Two hand levers pull a vacuum chamber's door against its O-ring. Each lever pivots in a base on the door's outer face; design that base. Distances are from the pivot.

- The pivot is a fixed pin, 5 x 30 mm, parallel to the door's edge, 26 mm above the face and 4 mm inside the edge.
- Beyond the edge, a keeper on the chamber begins 7 mm from the pivot.
- The lever is 18 mm wide. Shut, it lies parallel to the door, pointing inward, its underside 5 mm below the pivot, and must rest on the base.
- Opening takes 45°. The lever's tongue, 8 mm wide, 9 mm deep and 25.5 mm long, then points straight at the door and must be stopped there. Through the tongue, 21 mm from the pivot, goes a cross pin, 5 x 18 mm, parallel to the pivot, which must clear the base.
- Load when shut: an estimated 500 N toward the door and 500 N toward its edge.
- The door is 15 mm thick; 60 mm inward is free.
- Needed: 60 a year, for indoor use.

The sideways 500 N acts 26 mm above the door and tries to tip the base over its front edge. That moment, less what the downward force holds, is 500 x 26 - 500 x 2 = 12 N m. So the foot runs 53 mm inward, and its rear pair of M4 screws, 48.5 mm from the front edge, takes 247 N. Screws beside the pivot alone would take about 1,260 N.

Behind the body the 3 mm foot bends with 247 x 16.5 / (54 x 3² / 6) = 50 MPa. That suits 6061, milled from solid and anodised black.

Two cheeks, 5.9 mm thick, hold the pin by a press fit. The slot between them is 18.2 mm wide. At its inner end a step 21 mm above the door carries the shut lever. Further out, a notch goes right through the foot, because the open tongue comes within 0.5 mm of the door. The notch's back wall is 4.5 mm behind the pivot and stops the tongue. The notch is as wide as the slot, which leaves the cross pin only 0.1 mm at each end. Stock pins of this length may be 0.5 mm too long and would jam, so any over 18 mm must be ground to 18 mm and pressed in flush with the lever's sides.

CAD program (OpenSCAD, mm):

```openscad
// Latch base. Under the pivot, on the door's face.

$fn = 96;

CLEAR = 4.5;  // M4 screws
TIGHT = 0.02;
DOOR_T = 15;
LATCH_OUT = 41;
LATCH_W = 30;
LEVER_W = 18;
LATCH_FOOT = 3;
LATCH_STOP = 8;
LATCH_REST = LATCH_OUT - DOOR_T - 5;
LATCH_SCREWS = [for (x = [-19.5, 19.5], y = [-21, 21]) [x - 27, y]];

high = LATCH_OUT - DOOR_T;
cheek = LATCH_W / 2;
gap = LEVER_W / 2 + 0.1;
eps = 0.01;

function unit(v) = v / norm(v);

// The points of an arc of radius r that rounds corner p between its neighbours.
function arc(before, p, after, r) =
    let (
        a = unit(before - p),
        b = unit(after - p),
        half = acos(a * b) / 2,
        centre = p + unit(a + b) * r / sin(half),
        start = p + a * r / tan(half) - centre,
        from = atan2(start.y, start.x),
        turn = (cross(a, b) < 0 ? 1 : -1) * (180 - 2 * half),
        steps = ceil($fn * abs(turn) / 360)
    )
    [for (i = [0 : steps]) centre + r * [cos(from + turn * i / steps), sin(from + turn * i / steps)]];

// A polygon; a third number rounds that corner.
module outline(points) {
    n = len(points);
    xy = [for (p = points) [p[0], p[1]]];
    polygon([
        for (i = [0 : n - 1])
            let (r = len(points[i]) == 3 ? points[i][2] : 0)
            each r > 0 ? arc(xy[(i + n - 1) % n], xy[i], xy[(i + 1) % n], r) : [xy[i]]
    ]);
}

module block(x0, x1, y0, y1, z0, z1, r = 0) {
    translate([0, 0, z0])
        linear_extrude(z1 - z0)
            outline([[x0, y0, r], [x1, y0, r], [x1, y1, r], [x0, y1, r]]);
}

module bore(d, z0, z1, at = [[0, 0]]) {
    for (p = at)
        translate([p.x, p.y, z0 - eps])
            cylinder(d = d, h = z1 - z0 + 2 * eps);
}

// sketch x, y = x, z; heights run toward -y
module along_y() {
    rotate([90, 0, 0]) children();
}

difference() {
    union() {
        block(-53, 2, -27, 27, 0, LATCH_FOOT, 5);
        along_y()
            linear_extrude(2 * cheek, center = true)
                outline([
                    [-30, 0],
                    [2, 0],
                    [2, high - 8, 6.5],
                    [5.5, high - 4],
                    [5.5, high + 6, 5],
                    [-30, high + 6, 5]
                ]);
    }
    block(-31, 6, -gap, gap, LATCH_REST, high + 6 + eps);  // the shut lever lies on this step
    block(-22, 12, -gap, gap, LATCH_STOP, high + 6 + eps, 4.5);
    block(-4.5, 12, -gap, gap, -eps, LATCH_STOP + eps, 2);  // the open lever's tongue meets the back of this notch
    along_y() bore(5 - TIGHT, -cheek, cheek, [[0, high]]);
    bore(CLEAR, 0, LATCH_FOOT, LATCH_SCREWS);
}
```
